This is the base of a calorimeter's sensor, 200 a year: it carries heat evenly from a furnace floor to the rim of a thin foil that is brazed on top of it. The foil is 25 mm across and has two 7 mm platforms at (±5, 0) from its centre, each with an 8 mm foot and a 4 mm thermocouple disc beneath, which must hang free. Under each platform a 2.5 mm ceramic tube with the disc's wires is cemented in, and four M2 screws at (±2.8, ±8.5) pass through to the furnace; the chamber is 30 mm wide and reaches 600 °C.

Even heat at the foil's rim calls for copper, nickel-plated for brazing and against oxidation. The cup is a turned disc of 25 mm, to match the foil, and 4.5 mm high.

An oval hollow, 22 x 12 mm and 2 mm deep, frees the foil under both platforms. Its round ends have a 6 mm radius centred on the platforms, so each 8 mm foot has 2 mm of bare foil round its outer side. Both pans thus see the same path to the copper, and a cutter leaves those round ends anyway.

The 2.5 mm left below spreads the heat and holds the ceramic tubes. Their holes are 2.6 mm, which leaves 0.05 mm all round for cement.

The screw holes are 2.2 mm. They lie outside the hollow with 1.4 mm of wall between, so the screws clamp through solid copper.

CAD program (CadQuery, mm):

```python
"""Sensor cup."""

import cadquery as cq

CLEAR = {2: 2.2, 3: 3.4, 4: 4.5}
STACK_D = 25
CUP_H = 4.5
CUP_BASE = 2.5
HOLLOW = (22, 12)
PLATFORMS = [(-5, 0), (5, 0)]
STACK_SCREWS = [(x, y) for x in (-2.8, 2.8) for y in (-8.5, 8.5)]
INSULATOR_HOLE = 2.6


def stack_disc(height):
    return (
        cq.Workplane("XY")
        .circle(STACK_D / 2)
        .extrude(height)
        .faces(">Z")
        .workplane(origin=(0, 0, height))
        .pushPoints(STACK_SCREWS)
        .hole(CLEAR[2])
    )


cup = (
    stack_disc(CUP_H)
    .faces(">Z")
    .workplane(origin=(0, 0, CUP_H))
    .slot2D(*HOLLOW)
    .cutBlind(CUP_BASE - CUP_H)
    .faces(">Z")
    .workplane(origin=(0, 0, CUP_H))
    .pushPoints(PLATFORMS)
    .hole(INSULATOR_HOLE)
)

result = cup
```
